Each of a dispensing robot's three belts turns round an idler on a fixed, overhung axle. That makes 1,500 axles a year. Heights are measured from the face of the slide that holds the axle.

- The slide is 10 mm thick, with an M6 thread right through.
- The axle stands in a slot 13 mm wide; the plate round it is 5 mm thick.
- Two bearings, 5 × 13 × 4 mm, with a 7.5 mm spacer between them, start at height 8. Their inner rings are 7.6 mm across outside.
- The idler's flange, 23 mm across, also starts at height 8 and must turn freely.
- An M3 × 6 screw with a 0.5 mm washer must clamp the inner rings from the free end.
- The belt pulls with up to 320 N at height 17.
- A fitter must be able to tighten the axle from the belt's side.

The load hangs 17 mm out from the slide and the bearings allow only a 5 mm journal, so strength decides the material. The 4.6 mm thread relief ends 2 mm inside the slide, and there 320 × 19 = 6,080 N mm gives 636 MPa if the shoulder takes none of it. Mild steel would yield there. Quenched and tempered 42CrMo4 of this size yields near 900 MPa.

The axle is turned from 8 mm hexagon bar, and the hexagon is left standing as the spanner's grip. It stops 1 mm below the bearing, so its corners stay clear of the idler. Above it a 7.5 mm shoulder touches only the inner ring.

The journal is 4.99 mm in diameter and 15.3 mm long under a bearing stack of 15.5 mm. The washer therefore presses on the ring and not on the axle's end. The M3 thread is 7 mm deep and its drill ends well above the journal's root, where bending is greatest.

CAD program (FreeCAD, mm):

```python
"""Idler axle. z = 0 is the bearings' seat, at height 8; the slide's face lies at z = -8."""

import math

import FreeCAD as App
import Part
from FreeCAD import Vector

UP = Vector(0, 0, 1)
G18 = 9.728  # pipe thread G1/8, ISO 228
NOSE_D = 15  # thread S15 x 2.5, not used here
PITCH = {3: 0.5, 4: 0.7, 5: 0.8, 6: 1, G18: 0.907, NOSE_D: 2.5}
CORE = {3: 2.5, 4: 3.3, 5: 4.2, 6: 5, G18: 8.8, NOSE_D: 12.5}
WEB_BACK = -8
BEARING_BORE = 5
AXLE_HEX = 8
AXLE_THREAD_L = 9
AXLE_SHOULDER = 7.5
AXLE_TOP = 15.3


def hexagon(flats, z0, z1):
    radius = flats / 2 / math.cos(math.radians(30))
    corners = [Vector(radius * math.cos(math.radians(60 * i)), radius * math.sin(math.radians(60 * i)), z0) for i in range(6)]
    return Part.Face(Part.makePolygon(corners + corners[:1])).extrude(UP * (z1 - z0))


def turned(*corners):
    """Revolves corners (diameter, z) about z."""
    points = [Vector(d / 2, 0, z) for d, z in corners]
    return Part.Face(Part.makePolygon(points + points[:1])).revolve(Vector(0, 0, 0), UP, 360)


def drilled(shape, points, way, d, deep):
    """Holes that open toward way."""
    return shape.cut([Part.makeCylinder(d / 2, deep, point, -way) for point in points])


def tapped(shape, points, way, size, deep):
    """Blind threads, drilled three pitches deeper."""
    shape = drilled(shape, points, way, size, deep)
    return drilled(shape, points, way, CORE[size], deep + 3 * PITCH[size])


AXLE_JOURNAL = BEARING_BORE - 0.01
AXLE_RELIEF, AXLE_HEX_TOP, AXLE_TAP = (4.6, 2), -1, 7

low = WEB_BACK - AXLE_THREAD_L
axle = turned((0, low), (4.8, low), (6, low + 0.6), (6, WEB_BACK - AXLE_RELIEF[1]), (AXLE_RELIEF[0], WEB_BACK - AXLE_RELIEF[1]), (AXLE_RELIEF[0], WEB_BACK), (AXLE_SHOULDER, WEB_BACK),
              (AXLE_SHOULDER, 0), (AXLE_JOURNAL, 0), (AXLE_JOURNAL, AXLE_TOP - 0.3), (AXLE_JOURNAL - 0.6, AXLE_TOP), (0, AXLE_TOP))
axle = axle.fuse(hexagon(AXLE_HEX, WEB_BACK, AXLE_HEX_TOP)).removeSplitter()
axle = tapped(axle, [Vector(0, 0, AXLE_TOP)], UP, 3, AXLE_TAP)

result = axle
Part.show(result)
```
